Needed: 2,000 screws a year that hold an aluminium belt pulley on a steel shaft. A technician must be able to undo one from the front to take the pulley off. Depths are from the pulley's clamping seat.

- Seat: a flat ring from the 12 mm shaft bore out to a 21.7 mm counterbore, which is 2.5 mm deep.
- In front of it: a recess 23.5 mm wide. Nothing may stand more than 7 mm above the seat.
- Shaft: its end lies 0.5 mm below the seat, with an M8 thread 10.5 mm long.
- The pulley's torque goes through a flat on the shaft, not through the screw.
- Belt pull: 150 N, 7.2 mm in front of the pulley's rear face, which bears on a 15 mm sleeve.
- Speed 3,250 rpm, often reversing; threadlocker is used.

A standard M8 socket head is 13 mm across, which would leave a ring only 0.5 mm wide on the aluminium round the 12 mm bore, and at 8 mm high it would stand out of the pulley. I make the head 21.5 mm across and 2.5 mm thick, so it fills the counterbore and lies flush.

Belt pull tries to tip the pulley: 150 × 7.2 / 7.5 asks for 144 N of clamping. The wide head rubs at a mean radius of 8.4 mm, which at a friction of 0.15 takes 60% of the tightening torque. Tightened to 5 N m the screw still gives about 2.4 kN, and the head spreads that to about 10 MPa.

A 4 mm hexagon needs 3 mm of depth, more than the head has, so it runs 0.5 mm into the neck. The neck is relieved to 6.4 mm behind the thread. What remains there is 18 mm², which sees 130 MPa, so I use heat-treated 42CrMo4. The screw is turned and its socket drilled and broached.

The model, in OpenSCAD:

```openscad
// Pulley screw. Its flat head is the floor of the pulley's recess.

$fn = 96;
eps = 0.01;

LEAD_IN = 0.5;
HEAD_D = 21.5;
HEAD_SOCKET = 4;
SOCKET_MOUTH_D = 5.2;
HEAD_T = 2.5;
SOCKET_L = 3;
PULLEY_SCREW = [8, 9];
THREAD_RELIEF = [6.4, 2];
THREAD_CHAMFER = 0.8;

// Blind hole with its drill point, from z = 0 down.
module drilled(d, depth) {
    rotate_extrude()
        polygon([
            [0, eps],
            [d / 2, eps],
            [d / 2, -depth],
            [0, -depth - 0.3 * d]
        ]);
}

module pulley_screw_outside() {
    r = PULLEY_SCREW[0] / 2;
    l = PULLEY_SCREW[1];
    rotate_extrude()
        polygon([
            [0, -l],
            [r - THREAD_CHAMFER, -l],
            [r, -l + THREAD_CHAMFER],
            [r, -THREAD_RELIEF[1]],
            [THREAD_RELIEF[0] / 2, -THREAD_RELIEF[1]],
            [THREAD_RELIEF[0] / 2, 0],
            [HEAD_D / 2, 0],
            [HEAD_D / 2, HEAD_T - LEAD_IN],
            [HEAD_D / 2 - LEAD_IN, HEAD_T],
            [0, HEAD_T]
        ]);
}

// Hexagon socket with its pilot hole and countersunk mouth, from z = 0 down.
module socket() {
    // Half a facet of turn keeps the pilot's corners off the hexagon's flats.
    rotate([0, 0, 180 / $fn])
        drilled(HEAD_SOCKET, SOCKET_L + LEAD_IN);

    translate([0, 0, -SOCKET_MOUTH_D / 2])
        cylinder(h = SOCKET_MOUTH_D / 2 + eps, r1 = 0, r2 = SOCKET_MOUTH_D / 2 + eps);

    translate([0, 0, -SOCKET_L])
        cylinder(h = SOCKET_L + eps, r = HEAD_SOCKET / 2 / cos(30), $fn = 6);
}

difference() {
    pulley_screw_outside();
    translate([0, 0, HEAD_T])
        socket();
}
```
